On top of a glue gun's heated block, which reaches 180 °C, the 230 V heater leads, a sensor's leads and an earth lug need a cover. The block's top is 43 x 52 mm. From its left front corner, the heater stands at 13 across and 11 back, the sensor at 33 and 9, an 8 mm screw plug at 20 and 22, and the earth stud at 29 and 40. All leads leave together upward through a gland with an M12 x 1.5 thread 8 mm long, 15 mm across flats. A valve hangs 35 mm above the block's rear edge. The gun moves at up to 1 m/s, and people reach near it for service. Sixty are needed a year.

Heat rules out common plastics, and sixty a year rules out a mould. I mill the cover from 6061, which stands the block's heat and won't crack when knocked. As metal over 230 V leads it must be earthed through the block, but both are anodised, and that coat insulates: a chafed lead could make the cover live. So I keep its whole underside free of anodising, and ask the block's designer to do the same with the block's top beneath it, 38 x 52 mm. The two screws then press bare metal on bare metal.

It is 38 x 52 x 20 mm, so it stays inside the block's outline and 15 mm below the valve. The side walls are 2 mm. The top is 4 mm, for not quite three turns of the gland's thread. The gland reaches 4 mm inside, which leaves 12 mm beneath it for the leads to bend.

Two opposite corners stay solid for long M3 screws; the other two are open, one of them beside the sensor's leads. The gland sits to the right, over neither the heater nor the earth stud, and its hexagon just stays within the cover's edge. The pocket's corners have a 2.6 mm radius, so a 5 mm cutter clears it to its full 16 mm depth.

CAD program (OpenSCAD, mm):

```openscad
/* Terminal cover. Over the leads of heater, probe and earth; two corners are left solid for its screws.
The block's left front corner lies at x = 12, y = -22, and its top at z = 0.
The whole underside stays free of anodising, since it earths the cover through the block. */

$fn = 96;
eps = 0.01;

CLEAR = 3.4;  // M3
GUN_Y = [-22, 30];

// the terminal cover
HOOD_X = [13, 51];
HOOD_H = 20;
HOOD_WALL = 2;
HOOD_TOP = 4;
HOOD_GLAND = [42, 2];
HOOD_SCREWS = [[17, -18], [47, 26]];

left = HOOD_X[0] + HOOD_WALL;
right = HOOD_X[1] - HOOD_WALL;
front = GUN_Y[0] + HOOD_WALL;
back = GUN_Y[1] - HOOD_WALL;
boss = 5.5;

// Rounds the outer corners of a profile.
module round_outer(r) {
    offset(r = r) offset(delta = -r) children();
}

// Rounds the inner corners of a profile.
module round_inner(r) {
    offset(r = -r) offset(delta = r) children();
}

module pad(u, v, depth, radius) {
    linear_extrude(depth)
        round_outer(radius)
            translate([u[0], v[0]])
                square([u[1] - u[0], v[1] - v[0]]);
}

module cavity() {
    translate([0, 0, -eps])
        linear_extrude(HOOD_H - HOOD_TOP + eps)
            round_inner(2.6) round_outer(2.6)
                polygon([
                    [left + boss, front],
                    [right, front],
                    [right, back - boss],
                    [right - boss, back - boss],
                    [right - boss, back],
                    [left, back],
                    [left, front + boss],
                    [left + boss, front + boss]
                ]);
}

difference() {
    pad(HOOD_X, GUN_Y, HOOD_H, 2);
    cavity();
    for (p = HOOD_SCREWS)
        translate([p[0], p[1], -eps])
            cylinder(d = CLEAR, h = HOOD_H + 2 * eps);
    // M12 x 1.5 for the gland
    translate([HOOD_GLAND[0], HOOD_GLAND[1], HOOD_H - HOOD_TOP - eps])
        cylinder(d = 12, h = HOOD_TOP + 2 * eps);
}
```
